One rod must move eight pistons together in a hand-held pipette. Heights are in mm from the barrels' lower edge, with the pistons down; travel is 30.3 up.
- Pistons: eight at 9 pitch on the middle plane. Each has a 2.4 neck, 1.4 long from height 36.2, under a 3.8 head. They must be free to centre themselves and be fitted from one side.
- Drive: a sideways slot grips a 6.5 head, 2 thick from height 83.7, on a 3.5 neck.
- Guide: hole of at least 6.7, from height 69.2 to 80.3.
- Second guide: groove 2.2 wide, 8.1 to 9.7 behind the middle plane.
- Room: barrels up to height 36.1 reach 5.5 behind the middle; the casing is 8.2 behind. Nothing but the rod above 38.9.
- Load: 25 N at the rod; seal drag 2.6 N a piston.
- 3,000 a year.

The outer pistons sit 31.5 mm from the rod, and any sag there makes their doses late. A beam above the barrels has under 3 mm of height. I hang a 2 mm web behind them instead, in the gap before the casing. It is about 33 mm deep near the middle and 19 mm at the ends. PEI adds stiffness.

A 1.4 mm shelf reaches forward from the web to the pistons. Each neck sits in a slot 2.6 mm wide, with 0.1 mm a side to centre itself. It snaps in past a barbed finger 1.3 mm wide that bends about 0.45 mm, a strain near 2 %.

The rod stands 5.9 mm in front of the web. A block under it, 2.6 mm thick with the shelf, carries 25 × 5.9 N·mm at about 28 MPa. Flutes leave most of the rod as a cross with 2 mm arms, to avoid a thick core. A rib on the web runs in the rear groove.

The part in CadQuery (millimetres):

```python
"""Piston carrier, drawn with the pistons up: every z is 30.3 more than the brief's height."""

import cadquery as cq

CHANNELS, PITCH = 8, 9
TOOTH = 1
STEPS = 30
OVERRUN = 0.3  # spare travel after the last step
STROKE = STEPS * TOOTH + OVERRUN  # the rated 1250 µl, and a priming press of up to 250 that goes back to the reservoir
CHANNEL_X = [(i - (CHANNELS - 1) / 2) * PITCH for i in range(CHANNELS)]
PLAY = 0.2
DRAFT = 0.5
HANDLE_Z = 157
LEDGE = (5.5, 6.9)
LEAD_IN = 0.7
SLIT = 1
FOOT_Z = LEDGE[1] + STROKE
FOOT_LIP = 1.8
COVER_Z = 82
SOCKET_Z = HANDLE_Z - COVER_Z
NECK_END = 69.2
ROD_D, ROD_NECK_D, ROD_HEAD, ROD_END = 6.5, 3.5, 2, NECK_END - PLAY
BLOCK_TOP = 36.1
WEB_Y, SHELF_Z, SHELF_T, CROSSBAR_X = (5.9, 7.9), BLOCK_TOP + 0.1, 1.4, 34.5
WEB_EDGE = ROD_END - 0.35  # the parting leans from the rod's end down to this edge of the carrier's web
CLIP_W, CLIP_ROOT, CLIP_BARB = 1.3, 5, 0.65
PISTON_NECK = 2.4


def block(x0, x1, z0, z1, start, end):
    """A drafted rib or pocket along y."""
    origin = ((x0 + x1) / 2, start, (z0 + z1) / 2)
    plane = cq.Plane(origin, (1, 0, 0), (0, 1 if end > start else -1, 0))
    return cq.Workplane(plane).rect(abs(x1 - x0), abs(z1 - z0)).extrude(abs(end - start), taper=DRAFT)


def piston_slot():
    """A slot for a piston's neck, and the slits round the barbed finger that snaps shut in front of it."""
    r, front, shelf = PISTON_NECK / 2 + 0.1, -ROD_D / 2 - 0.5, SHELF_Z + STROKE
    height = SHELF_T + 2.5
    seat = (
        cq.Workplane("XY", origin=(0, 0, shelf - 2))
        .moveTo(-r - 0.7, front)
        .lineTo(-r, -2.4)
        .lineTo(-r, 0)
        .tangentArcPoint((r, r))
        .lineTo(r - SLIT, r)
        .lineTo(r - SLIT, CLIP_ROOT - 0.4)
        .tangentArcPoint((0.4, 0.4))
        .lineTo(r - 0.4, CLIP_ROOT)
        .tangentArcPoint((0.4, -0.4))
        .lineTo(r, -1.05)
        .lineTo(r - CLIP_BARB, -1.1)
        .lineTo(r - CLIP_BARB, -1.4)
        .lineTo(r, -2.9)
        .lineTo(r, front)
        .close()
        .extrude(height)
    )
    slit = (
        cq.Workplane("XY", origin=(0, 0, shelf - 2))
        .moveTo(r + CLIP_W, front)
        .lineTo(r + CLIP_W, CLIP_ROOT - 0.4)
        .tangentArcPoint((0.4, 0.4))
        .lineTo(r + CLIP_W + SLIT - 0.4, CLIP_ROOT)
        .tangentArcPoint((0.4, -0.4))
        .lineTo(r + CLIP_W + SLIT, front)
        .close()
        .extrude(height)
    )
    return seat.union(slit)


shelf, groove, reach = SHELF_Z + STROKE, SOCKET_Z + FOOT_Z, CROSSBAR_X
rod, neck, head = ROD_D / 2, ROD_NECK_D / 2, groove + FOOT_LIP

part = (
    cq.Workplane("XZ")
    .moveTo(0, ROD_END)
    .lineTo(rod, ROD_END)
    .lineTo(rod, groove - LEAD_IN)
    .lineTo(neck, groove - LEAD_IN)
    .lineTo(neck, head)
    .lineTo(rod - 0.5, head)
    .tangentArcPoint((0.5, 0.5))
    .lineTo(rod, head + ROD_HEAD - 0.5)
    .tangentArcPoint((-0.5, 0.5))
    .lineTo(0, head + ROD_HEAD)
    .close()
    .revolve(360, (0, 0, 0), (0, 1, 0))
)

for end in (1, -1):  # flutes leave the rod a cross
    for side in (1, -1):
        part = part.cut(block(end, end * ROD_D, NECK_END + 2, groove - 2.5, side * rod, side))

# a deep web keeps the outer pistons in step
edge = [(shelf - STROKE - 1, 15), (shelf - 18, reach), (shelf + SHELF_T, reach), (WEB_EDGE, 25)]  # (z, x)
edge += [(z, -x) for z, x in reversed(edge)]
web = (
    cq.Sketch()
    .polygon([*edge, edge[0]])
    .vertices(cq.selectors.BoxSelector((shelf - 18.5, -reach - 1, -1), (shelf - 17.5, reach + 1, 1)))
    .fillet(3)
)
part = part.union(
    cq.Workplane("ZX", origin=(0, WEB_Y[0], 0)).placeSketch(web).extrude(WEB_Y[1] - WEB_Y[0], taper=DRAFT)
)

part = part.union(block(-1, 1, shelf - STROKE, shelf + 1, WEB_Y[1], WEB_Y[1] + 1.5))
part = part.union(block(-reach, reach, shelf, shelf + SHELF_T, WEB_Y[0], -rod))
for end in (WEB_Y[1], -rod):
    part = part.union(block(-2.3, 2.3, shelf + 1, ROD_END + 0.1, WEB_Y[0], end))

for x in CHANNEL_X:
    if x > 0:
        slot = piston_slot().translate((x, 0, 0))
        part = part.cut(slot).cut(slot.mirror("YZ"))

result = part
```
